Two reducers 425 mm apart are joined by this link of a SCARA robot, which carries an 11 kg forearm and 10 kg of load 375 mm beyond the elbow, often with the elbow bent. Heights are above the table: at the shoulder an output ring faces up at 200, pilot 85, sixteen M4 threads on 77, a 66 × 1.5 O-ring in a groove in its face, inside a reducer body 110 across that reaches 196 with its screws; at the elbow a ring faces down at 223, pilot 70, sixteen M3 threads on 62, sealed by a 53 × 1.5 O-ring. The joints give 170 and 73 N m, the base and its stop screws end at 171 below and the forearm passes at 229 over the elbow, the screw heads of its reducer at 228. An M8 stop screw hangs 81 ahead of the shoulder, and a forearm stop, 18 across and reaching down to 212, strikes the flank from 125 off the elbow axis. We make 3,000 a year and want little sag.

With the elbow at 90° the load twists this link with 98 N × 0.375 m = 37 N m, so I want a closed section. It is cast in A356 in a gravity die round a sand core, which pressure casting would break. Walls are 4.5 mm, and the waist is 94 mm wide.

The core is held, and later shaken out, through two openings underneath. One is 114 mm wide and clears the 110 mm reducer; the other, 80 mm, gives a driver access to the elbow's M3 screws and has a recessed seat for a lid. The elbow's screws bear on a slab 10 mm thick. The shoulder's go in from the top through 23 mm of metal. Sixteen M4 at 3.5 kN and a friction of 0.15 hold 8.4 kN, against 170 / 0.0385 = 4.4 kN.

The stop screw has a boss of its own, with a cross rib that carries the blow into the side walls.

The part in CadQuery (millimetres):

```python
"""Inner arm."""

import math
import cadquery as cq

INNER_ARM = 425
CLEAR = {3: 3.4, 4: 4.5, 5: 5.5, 6: 6.6, 8: 9}
PITCH = {3: 0.5, 4: 0.7, 5: 0.8, 6: 1, 8: 1.25}
TAP_DRILL = {3: 2.5, 4: 3.3, 5: 4.2, 6: 5, 8: 6.8}
STOCK = 1
DRAFT = 1.2
LEAD_IN = 0.5
CAST_FILLET = 2
EDGE_BREAK = 0.3  # on the castings' milled edges that a hand meets
MARK_D, MARK_H = 3, 3  # zero marks of J1 and J2
SHOULDER_MARK = 61.5
ELBOW_MARK = 49.5
REDUCER_H = 34
SPLINE_SCREWS = 16
O_CORD = 1.5
J1_GEAR = dict(spline_d=85, spline_pcd=77)
J2_GEAR = dict(spline_d=70, spline_pcd=62, cup=50, spline_ring=53)
O_GROOVE = 1.2
BASE_TOP = 166
J1_STOP_R = 81
ARM_BOTTOM, ARM_SHOULDER_R, ARM_ELBOW_R, ARM_FLANK_R, ARM_ELBOW_TOP = 172.5, 62, 51, 2600, 225.5
ARM_ROOF = [(-70, 226, 6), (0, 232, 10), (70, 231.5, 12), (160, 229.5, 14), (250, 226.5, 12), (330, 223.5, 10), (410, 222, 9), (490, 221, 9)]  # x, crown, drop at the shoulder's radius
ARM_EDGE, ARM_SCREW_BORE = 1.5, 8
ARM_WALL, ARM_RIB, ARM_MOUTH_R, ARM_STOP_BOSS = 4.5, 4, 57, (18, 193)  # a closed box, but for an opening under each joint
ARM_SEAT = BASE_TOP + REDUCER_H
ARM_LIP, ARM_RING_R, ARM_GREASE_R, ARM_SCREW_SEAT = ARM_SEAT - 3, 45, 32.5, ARM_SEAT + 23
ELBOW_SEAT = 223
ELBOW_SLAB, ELBOW_SLAB_D, ELBOW_GREASE = ELBOW_SEAT - 10, 72, ELBOW_SEAT - 4
ARM_PLATE_D = 95
ARM_PLATE_SEAT = ARM_BOTTOM + 3.5
ARM_HATCH_D = 80
ARM_HATCH_TOP = ARM_BOTTOM + 10
ARM_PLATE_SCREWS = [(INNER_ARM + x, y) for x in (31, -31) for y in (31, -31)]

elbow, shoulder = (INNER_ARM, 0), (0, 0)


def lean(height, angle=DRAFT):
    return height * math.tan(math.radians(angle))


def circle_of(pcd, count, at=(0, 0)):
    turns = [math.radians(360 * k / count) for k in range(count)]
    return [(at[0] + pcd / 2 * math.cos(a), at[1] + pcd / 2 * math.sin(a)) for a in turns]


def rounds(spots, d, z0, z1):
    """Cylinders from z0 to z1."""
    return cq.Workplane("XY", origin=(0, 0, z0)).pushPoints(spots).circle(d / 2).extrude(z1 - z0)


def boss(at, d, tip, root, angle=DRAFT):
    """A drafted boss or cored hole, d across at its tip."""
    height = abs(tip - root)
    radii = (d / 2, d / 2 + lean(height, angle))
    if tip > root:
        radii = radii[::-1]
    return cq.Workplane(obj=cq.Solid.makeCone(*radii, height, cq.Vector(*at, min(tip, root))))


def ribs(runs, thick, tip, root, angle=1):
    """Drafted ribs, each from one point to another, that thick at their tip."""
    grow, solids = lean(abs(tip - root), angle), cq.Workplane("XY")
    for a, b in runs:
        run = cq.Vector(*b) - cq.Vector(*a)
        place = cq.Plane(((a[0] + b[0]) / 2, (a[1] + b[1]) / 2, tip), run, (0, 0, 1))
        solids.add(
            cq.Workplane(place)
            .rect(run.Length, thick)
            .workplane(offset=root - tip)
            .rect(run.Length + 2 * grow, thick + 2 * grow)
            .loft(ruled=True)
        )
    return solids


def turned(profile, at=(0, 0)):
    """Revolves a list of (radius, z) about the upright through at."""
    return cq.Workplane("XZ", origin=(*at, 0)).polyline(profile).close().revolve(360, (0, 0, 0), (0, 1, 0))


def lead_in(d, z, way, at=(0, 0), size=LEAD_IN):
    """Chamfers the mouth of a bore at height z; way is the side that it opens to."""
    return turned([(0, z), (d / 2 + size, z), (d / 2, z - way * size), (0, z - way * size)], at)


def tapped(at, size, depth, z):
    """A blind tapped hole up from height z: the thread, and the drilled hole with its point."""
    r, drilled = TAP_DRILL[size] / 2, depth + math.ceil(2 * PITCH[size])
    return turned([(0, z), (size / 2, z), (size / 2, z + depth), (r, z + depth), (r, z + drilled), (0, z + drilled + lean(r, 20))], at)


def slab(z0, z1, x0=-600, x1=600):
    return cq.Workplane("XY", origin=((x0 + x1) / 2, 0, z0)).rect(x1 - x0, 400).extrude(z1 - z0)


def vault(rows, half, lower=0):
    """All that lies under a crowned roof."""
    sections = []
    for x, crown, drop in rows:
        eaves = crown - lower - drop
        sections.append(
            cq.Workplane("YZ", origin=(x, 0, 0))
            .bezier([(-half, eaves), (0, eaves + 2 * drop), (half, eaves)])
            .lineTo(half, 100)
            .lineTo(-half, 100)
            .close()
            .val()
        )
    return cq.Workplane(obj=cq.Solid.makeLoft(sections))


def arm_ring(inset, z):
    """Shoulder and elbow circles joined by two hollow flanks."""
    a, b = ARM_FLANK_R + ARM_SHOULDER_R, ARM_FLANK_R + ARM_ELBOW_R
    x = (a * a - b * b + INNER_ARM ** 2) / (2 * INNER_ARM)
    centre, r = cq.Vector(x, math.sqrt(a * a - x * x)), ARM_FLANK_R + inset
    flank = [centre + (cq.Vector(to, 0) - centre).normalized() * r for to in (0, x, INNER_ARM)]
    left = [(p.x, p.y) for p in flank]
    right = [(p.x, -p.y) for p in flank[::-1]]
    return (
        cq.Workplane("XY", origin=(0, 0, z))
        .moveTo(*left[0])
        .threePointArc(left[1], left[2])
        .threePointArc((INNER_ARM + ARM_ELBOW_R - inset, 0), right[0])
        .threePointArc(right[1], right[2])
        .threePointArc((inset - ARM_SHOULDER_R, 0), left[0])
        .close()
        .val()
    )


def arm_skin(wall):
    low, high = ARM_BOTTOM - bool(wall), 240
    sides = cq.Solid.makeLoft([arm_ring(wall, low), arm_ring(wall + lean(high - low), high)], True)
    roof = vault([(x, crown, drop * 1.25) for x, crown, drop in ARM_ROOF], ARM_SHOULDER_R * math.sqrt(1.25), wall * 1.1)
    return cq.Workplane(obj=sides).intersect(roof).faces(">Z").edges().fillet(CAST_FILLET)


def arm_body():
    """The outside of the inner arm as cast, with stock on the elbow's seat."""
    high = 240
    return (
        arm_skin(0)
        .union(boss(elbow, 2 * ARM_ELBOW_R - 4, ARM_ELBOW_TOP + STOCK, ELBOW_SLAB, angle=2))
        .cut(boss(elbow, J2_GEAR["spline_d"] - 2 * STOCK - 0.4, ELBOW_SEAT + STOCK, high, 3))
        .cut(boss(elbow, J2_GEAR["cup"] - 1, ELBOW_GREASE, high, 5))
    )


def arm_core(prints=1):
    """The sand core that hollows the box, with a print under each joint."""
    low, high = ARM_BOTTOM - 2, 240
    rib_ends = [(J1_STOP_R, 0), (62, 62)] + circle_of(2 * ARM_SHOULDER_R + 4, 8)[2:-1] + [(62, -62)]
    webs = (
        boss(shoulder, 2 * ARM_RING_R, ARM_LIP - STOCK, high)
        .union(ribs(zip(circle_of(2 * ARM_RING_R - 4, 8), rib_ends), ARM_RIB, ARM_SEAT, high))
        .cut(boss(shoulder, J1_GEAR["spline_d"] - 2 * STOCK - 0.4, ARM_SEAT - STOCK, ARM_LIP - 2, 3))
        .cut(boss(shoulder, 2 * ARM_GREASE_R - 2, high + 1, ARM_LIP - 2))
        .union(ribs([((ARM_MOUTH_R + 2, 0), (J1_STOP_R - 1, 0))], ARM_RIB, low, high))
        .union(ribs([((J1_STOP_R, 70), (J1_STOP_R, -70))], ARM_RIB, ARM_STOP_BOSS[1] - 3, low))  # takes the blow on the stop into the walls
        .union(boss((J1_STOP_R, 0), *ARM_STOP_BOSS, low, angle=2))
        .union(boss(elbow, ELBOW_SLAB_D + 2, ELBOW_SLAB - STOCK, high, angle=5))
        .union(rounds([elbow], 2 * ARM_ELBOW_R + 2, low, ARM_HATCH_TOP))
    )
    return (
        arm_skin(ARM_WALL)
        .cut(slab(low, ARM_BOTTOM + ARM_WALL))
        .union(rounds([shoulder], 2 * ARM_MOUTH_R, ARM_BOTTOM - prints, ARM_BOTTOM + ARM_WALL + 1))
        .cut(webs)
        .union(rounds([elbow], ARM_HATCH_D, ARM_BOTTOM - prints, ARM_HATCH_TOP + 1))
    )


def arm_roof(arm):
    return max(arm.faces().filter(lambda face: face.Center().z > ARM_ELBOW_TOP - 2).vals(), key=lambda face: face.Area())


def o_groove(bore, face, way=-1, at=(0, 0)):
    """A groove that squeezes its O-ring by a fifth. As assembled each opens upward, so that the ring lies in it while the joint is closed."""
    inner, outer, floor = bore / 2 - 0.25, bore / 2 + O_CORD + 0.25, face + way * O_GROOVE
    return turned([(inner, face), (outer, face), (outer, floor), (inner, floor)], at)


arm = arm_body().cut(arm_core())

# the chamfer that takes off the parting flash
flash = cq.Solid.makeLoft([arm_ring(ARM_EDGE + 2, ARM_BOTTOM - 2), arm_ring(-2, ARM_BOTTOM + ARM_EDGE + 2)], True)
arm = arm.cut(slab(ARM_BOTTOM - 1, ARM_BOTTOM + ARM_EDGE + 1).cut(cq.Workplane(obj=flash)))

spots = circle_of(J1_GEAR["spline_pcd"], SPLINE_SCREWS)
arm = (
    arm.cut(rounds([shoulder], 2 * ARM_RING_R + 2, ARM_LIP - 3, ARM_LIP))
    .cut(rounds([shoulder], J1_GEAR["spline_d"], ARM_LIP, ARM_SEAT))
    .cut(lead_in(J1_GEAR["spline_d"], ARM_LIP, -1))
    .cut(rounds(spots, CLEAR[4], ARM_SEAT, 240))
    .cut(rounds(spots, ARM_SCREW_BORE, ARM_SCREW_SEAT, 240))
)
arm = arm.newObject([edge for mouth in arm_roof(arm).innerWires() for edge in mouth.Edges()]).chamfer(EDGE_BREAK)

arm = (
    arm.cut(slab(ARM_ELBOW_TOP, 240, INNER_ARM - ARM_ELBOW_R - 2))
    .cut(rounds([elbow], J2_GEAR["spline_d"], ELBOW_SEAT, 240))
    .cut(lead_in(J2_GEAR["spline_d"], ARM_ELBOW_TOP, 1, elbow))
    .cut(rounds([elbow], ELBOW_SLAB_D + 6, ELBOW_SLAB - 3, ELBOW_SLAB))
    .cut(rounds(circle_of(J2_GEAR["spline_pcd"], SPLINE_SCREWS, at=elbow), CLEAR[3], ELBOW_SLAB, ELBOW_SEAT))
    .cut(o_groove(J2_GEAR["spline_ring"], ELBOW_SEAT, at=elbow))
    .cut(rounds([elbow], ARM_PLATE_D + 1, ARM_BOTTOM - 1, ARM_PLATE_SEAT))
    .cut(lead_in(2 * ARM_MOUTH_R, ARM_BOTTOM, -1, shoulder, EDGE_BREAK))
    .cut(lead_in(ARM_PLATE_D + 1, ARM_BOTTOM, -1, elbow, EDGE_BREAK))
)
elbow_top = arm.faces("|Z").faces(">Z").val()
arm = arm.newObject(elbow_top.outerWire().Edges()).chamfer(EDGE_BREAK)

arm = (
    arm.cut(rounds(ARM_PLATE_SCREWS, 3, ARM_PLATE_SEAT, ARM_HATCH_TOP))
    .cut(tapped((J1_STOP_R, 0), 8, 14, ARM_BOTTOM))
    .cut(rounds([(0, SHOULDER_MARK)], MARK_D, ARM_BOTTOM, ARM_BOTTOM + MARK_H))
    .cut(rounds([(INNER_ARM, ELBOW_MARK)], MARK_D, ARM_ELBOW_TOP - MARK_H, ARM_ELBOW_TOP))
)

result = arm
```
